The trolley's front bumper needs holding off the axle beam. Take the beam's front face as datum. The beam is 60 mm square with its middle 115 mm above the floor. The bumper is a flat bar 40 mm high, centred 117 mm above the floor, and bowed to an inside radius of 2,894 mm. Its inner face is 98.9 mm ahead of the beam at the two support points, which lie 230 mm either side of the centre line.

Reckon with 3 kN straight back through one support: 600 kg stopped from 0.5 m/s in 25 mm. Floors get mopped. We need 200 a year.

This is a short strut in compression, welded at both ends, so I saw it from 30 x 30 x 2 mm hollow section in S235. The steel area is about 215 mm2, and 3 kN gives 14 MPa. At 30 mm high it leaves 5 mm of bumper above and below for the weld, and more on the beam.

The beam end is square. At 230 mm off centre the bumper's face leans by asin(230/2894) = 4.6 degrees, so the other end is mitred to that, 98.8 mm along the middle. I don't round it to the curve: over 30 mm a 2,894 mm radius departs from flat by only 0.04 mm, which the weld closes. Turned over, the same piece fits the other side.

Bare S235 would rust over mopped floors. Both welds run all round, so that no water gets into the tube, and the stay is painted with the chassis after welding.

CAD program (FreeCAD, mm):

```python
"""Bumper stay. z = 0 is the beam's front face, z runs forward to the bumper, and x points to the trolley's centre line.
AXLE_X and BOW_X count backward from one point ahead of the bumper."""

import math
import FreeCAD as App
import Part
from FreeCAD import Vector

AXLE_X = 740
BEAM = 60
BUMPER_T = 12
BOW_X = 596
BOW_R = 2900
BOW_STAY_Y = 230
POST = 30
POST_WALL = 2


def cos(angle):
    return math.cos(math.radians(angle))


def rounded_bar(w, h, r, length):
    """Solid bar along z from 0, with its long edges rounded."""
    bar = Part.makeBox(w, h, length, Vector(-w / 2, -h / 2, 0))
    return bar.makeFillet(r, [e for e in bar.Edges if e.BoundBox.ZLength > length / 2])


def tube(w, h, wall, length):
    """Hollow section along z from 0."""
    outer = rounded_bar(w, h, 2 * wall, length)
    inner = rounded_bar(w - 2 * wall, h - 2 * wall, wall, length)
    return outer.cut(inner)


BOW_MITRE = math.degrees(math.asin(BOW_STAY_Y / (BOW_R - BUMPER_T / 2)))
BOW_STAY_L = AXLE_X - BEAM / 2 - (BOW_X + BOW_R - (BOW_R - BUMPER_T / 2) * cos(BOW_MITRE)) - 0.04

part = tube(POST, POST, POST_WALL, BOW_STAY_L + 5)
waste = Part.makeBox(2 * POST, 2 * POST, POST, Vector(-POST, -POST, 0))
waste.rotate(Vector(0, 0, 0), Vector(0, 1, 0), -BOW_MITRE)
waste.translate(Vector(0, 0, BOW_STAY_L))

result = part.cut(waste)
Part.show(result)
```
